The lift head carries one microplate, 85.48 mm wide, up into a stack and down again. Datum: the plate's centre and the underside of its skirt; y runs to the rear, in mm.
- Sits in a column's slot, 8.05 wide and 3 deep, bottom at z -12.5. The column spans y -23 to -2, with M3 threads at y -7 and -18.
- The same screws hold a leaf spring on the head at z -5.5; it rises to z -1.9.
- A 6 thick jaw turns on a 3 mm pin at y 43, z -9. With the jaw open, its toe reaches 11 forward, its underside 3 above the pin's middle and its corners rounded 0.6, and the head must stop it after 11.8 degrees.
- The jaw pushes the plate forward; the head must stop it in the middle.
- Passes a slot 20 wide, from y -51 to 60.5.
- Up to 140 N, possibly all on one edge of the plate.
- Wet with samples and ethanol; 300 a year.

A narrow bar has to reach both long edges of the plate from a column that stands off centre. The worst load is 140 N on the rear rests, up to 45.5 mm from the column: 6.4 N·m. On the bar's 8 x 7 mm section that is 98 MPa, well below the yield of 303 stainless, about 240 MPa. The steel also stands the spills and takes a pressed pin.

The bar is milled, with crossheads 17 mm wide at its ends. They leave 1.5 mm a side in the slot. Its middle lies 5.5 mm below the rests, so spring and screw heads stay clear of the plate.

The front crosshead carries a fence at y -42.8, 5 mm high, with its top 3 mm leaning back 30 degrees to guide the skirt in. The rear one is split by a 6.2 mm slot for the jaw. A shallower pocket ahead of the slot catches the toe and ends its swing.

The part in OpenSCAD (millimetres):

```openscad
// Lift head. The underside of the plate's skirt is at z = REST_Z here, not at 0.

$fn = 96;

REST_Z = 178.5;
SEAT_DROP = 5.5;
BAR_W = 8;
BAR_H = 7;
CROSS_W = 17;
CROSS_Y = 39.5;
HEAD_FRONT = -47.5;
REST_BACK = 43.5;
CHEEK_FRONT = 30;
CHEEK_BACK = 46.5;
// the jaw clamps the plate against this fence, centred on y 0
FENCE_Y = -42.8;
FENCE_H = 5;
FENCE_LEAD = 3;
LEAD_ANGLE = 30;
SEAT_Z = REST_Z - SEAT_DROP;
HEAD_SCREWS = [[0, -7], [0, -18]];
JAW_Y = 43;
JAW_Z = SEAT_Z - BAR_H / 2;
JAW_W = 6;
JAW_PLAY = 0.2;
JAW_PIN = 3;
JAW_PIN_TIGHT = 0.015;
JAW_WAY = 36.5;
TOE_WAY = 28.5;
TOE_STOP = JAW_Z + 0.8;
CLEAR = 3.4;  // M3
STEM_TOP = SEAT_Z - BAR_H;
HEAD_FILLET = 3.2;
WAY_FILLET = 2.2;
top = REST_Z + FENCE_H;
eps = 0.01;

module span(x0, x1, y0, y1) {
    translate([x0, y0]) square([x1 - x0, y1 - y0]);
}

module head_plan() {
    offset(r = -HEAD_FILLET) offset(delta = HEAD_FILLET) {
        span(-BAR_W / 2, BAR_W / 2, -CROSS_Y, CROSS_Y);
        span(-CROSS_W / 2, CROSS_W / 2, HEAD_FRONT, -CROSS_Y);
        span(-CROSS_W / 2, CROSS_W / 2, CHEEK_FRONT, CHEEK_BACK);
    }
}

module jaw_way(front) {
    x = (JAW_W + JAW_PLAY) / 2 - WAY_FILLET;
    hull()
        for (sx = [-1, 1], y = [front + WAY_FILLET, CHEEK_BACK + 6 - WAY_FILLET])
            translate([sx * x, y]) circle(WAY_FILLET);
}

// the plate's skirt lies on the rests, against the fence
module plate_room() {
    lead_y = FENCE_Y - FENCE_LEAD * tan(LEAD_ANGLE);
    rotate([90, 0, 90])
        linear_extrude(2 * CROSS_W, center = true)
            polygon([
                [lead_y, top + eps], [lead_y, top],
                [FENCE_Y, top - FENCE_LEAD], [FENCE_Y, REST_Z],
                [-CROSS_Y, REST_Z], [-CROSS_Y, SEAT_Z],
                [CROSS_Y, SEAT_Z], [CROSS_Y, REST_Z],
                [REST_BACK, REST_Z], [REST_BACK, SEAT_Z],
                [CHEEK_BACK + eps, SEAT_Z], [CHEEK_BACK + eps, top + eps]
            ]);
}

difference() {
    translate([0, 0, STEM_TOP]) linear_extrude(top - STEM_TOP) head_plan();
    plate_room();
    for (way = [[TOE_WAY, TOE_STOP], [JAW_WAY, STEM_TOP - eps]])
        translate([0, 0, way[1]])
            linear_extrude(top + eps - way[1]) jaw_way(way[0]);
    for (p = HEAD_SCREWS)
        translate([p[0], p[1], STEM_TOP - 1])
            cylinder(d = CLEAR, h = BAR_H + 2);
    translate([0, JAW_Y, JAW_Z])
        rotate([90, 0, 90])
            cylinder(d = JAW_PIN - JAW_PIN_TIGHT, h = CROSS_W + 2, center = true);
}
```
